We need the deck that closes both motor housings and carries the electronics. Zero is its underside at mid-axle; nose -y.

The housings' top faces are 20 x 27.5 mm, centred at x ±59, with pilot holes for 2.6 mm screws at (±59, ±11) and 3 mm pegs, 2 high, at (±65, -11). Each motor's flat top lies 0.2 mm below the seat. The motor must neither rattle nor turn at 31 mN m.

Above sits a 50 x 50 mm circuit board with M2.5 holes at x -10 and 14, y -16.6 and 0.5. Its solder tails hang 1 mm below it, and its controller goes in with 45 N at y -16.6. Below, a 10 x 0.8 mm strap draws up a soft battery, 54 x 26 mm, centred at y -3, and rises close along the battery's front edge. The battery's 6 x 3 mm plug must come up through the deck. Indoor use, 200 a year.

One plate does the work of two motor covers and a board mount. At 200 a year it is printed in PLA, seating face down and bosses up, so the face that meets the housings comes flat off the bed.

It is 3.6 mm thick. The 45 N lands on the front bosses, so the 7.3 mm strip ahead of each window takes about 30 N and reaches about 33 MPa.

Pressing directly on the motors would leave the fit to print tolerance. The plate seats on the housings instead, and 1 mm recesses hold 1.5 mm rubber pads that take up the 0.2 mm gap, with room to bulge.

One peg enters a round hole and the other a slot, so spacing errors do not jam it. Four 2 mm bosses lift the board clear of its solder tails. Their insert holes are blind, with 1 mm left below, so no screw reaches the battery. The plug passes through a 12.5 x 14 mm window.

The model, in CadQuery:

```python
"""Bridge. Both motor covers and the board's deck, as one plate."""

import cadquery as cq

BEAM_L, BEAM_W = 138, 27.5
HOUSING_L = 20
SCREW_CLEAR = 3
COVER_SCREW_X, COVER_SCREW_Y = 59, 11
INSERT_HOLE = 3.5
INSERT_DEPTH = 4.6
INSERT_LEAD_IN = 0.3
PEG_X, PEG_D, PEG_H, PEG_SLOT, PRINT_PLAY = 65, 3, 2, 1, 0.4
BRIDGE_T = 3.6
PAD_L = 15
PAD_W = 5
PAD_SEAT = 1
PAD_ROOM = 1
WINDOW_X, WINDOW_Y, WINDOW_L, WINDOW_W = 28.5, 0.5, 12.5, 14
TAB_L, TAB_FRONT, SHOULDER_L, NOTCH_Y, NOTCH_W, NOTCH_DEPTH = 60, -25, 63, -19, 1.6, 1.2
BOSS_D, BOSS_H = 7, 2
BOARD_X = 2.5
BOARD_Y = -10
BOARD_SCREWS = [(x, y) for x in (-12.5, 11.5) for y in (-6.6, 10.5)]
BATTERY_W = 26
BATTERY_Y = -3
BATTERY_FRONT = BATTERY_Y - BATTERY_W / 2
STRAP_W = 10
STRAP_T = 0.8
STRAP_PLAY = 1
SIDES = (1, -1)
COVER_SCREWS = [(s * COVER_SCREW_X, t * COVER_SCREW_Y) for s in SIDES for t in SIDES]
PADS = [(s * (BEAM_L - HOUSING_L) / 2, 0) for s in SIDES]
PEGS = [(s * PEG_X, -COVER_SCREW_Y) for s in SIDES]


def insert_hole():
    """The hole for a heat-set insert, with its lead-in; the mouth lies at z = 0."""
    r = INSERT_HOLE / 2
    return (
        cq.Workplane("XZ")
        .polyline([
            (0, 0),
            (r + INSERT_LEAD_IN, 0),
            (r, -INSERT_LEAD_IN),
            (r, -INSERT_DEPTH),
            (0, -INSERT_DEPTH),
        ])
        .close()
        .revolve(360, (0, 0, 0), (0, 1, 0))
    )


insert_seat = insert_hole()
shoulder_w = -NOTCH_Y - NOTCH_W / 2
strap_hole_w = STRAP_T + STRAP_PLAY
bridge = (
    cq.Workplane("XY")
    .rect(BEAM_L, BEAM_W)
    .extrude(BRIDGE_T)
    .moveTo(0, -shoulder_w / 2)
    .rect(SHOULDER_L, shoulder_w)
    .extrude(BRIDGE_T)
    .moveTo(0, TAB_FRONT / 2)
    .rect(TAB_L, -TAB_FRONT)
    .extrude(BRIDGE_T)
    .pushPoints([(s * TAB_L / 2, NOTCH_Y) for s in SIDES])
    .rect(2 * NOTCH_DEPTH, NOTCH_W)
    .cutThruAll()
    .pushPoints([(s * WINDOW_X, WINDOW_Y) for s in SIDES])
    .rect(WINDOW_L, WINDOW_W)
    .cutThruAll()
    .pushPoints(COVER_SCREWS)
    .circle(SCREW_CLEAR / 2)
    .cutThruAll()
    .moveTo(0, BATTERY_FRONT - strap_hole_w / 2)
    .rect(STRAP_W + STRAP_PLAY, strap_hole_w)  # for the pack's strap
    .cutThruAll()
    # Seats for the motors' pads, with room for the rubber to bulge
    .pushPoints(PADS)
    .rect(PAD_L + 2 * PAD_ROOM, PAD_W + 2 * PAD_ROOM)
    .cutBlind(PAD_SEAT)
)

# Bosses for the inserts; the holes are blind, so that no screw reaches the battery
bosses = [(BOARD_X + x, BOARD_Y + y) for x, y in BOARD_SCREWS]
bridge = bridge.union(
    cq.Workplane("XY", origin=(0, 0, BRIDGE_T)).pushPoints(bosses).circle(BOSS_D / 2).extrude(BOSS_H)
)
for x, y in bosses:
    bridge = bridge.cut(insert_seat.translate((x, y, BRIDGE_T + BOSS_H)))

# One peg locates the bridge; the other stands in a slot and only clocks it
peg_hole = PEG_D + PRINT_PLAY
peg_holes = (
    cq.Workplane("XY")
    .moveTo(*PEGS[0])
    .circle(peg_hole / 2)
    .moveTo(*PEGS[1])
    .slot2D(PEG_SLOT + peg_hole, peg_hole)
    .extrude(PEG_H + PRINT_PLAY)
)

result = bridge.cut(peg_holes)
```
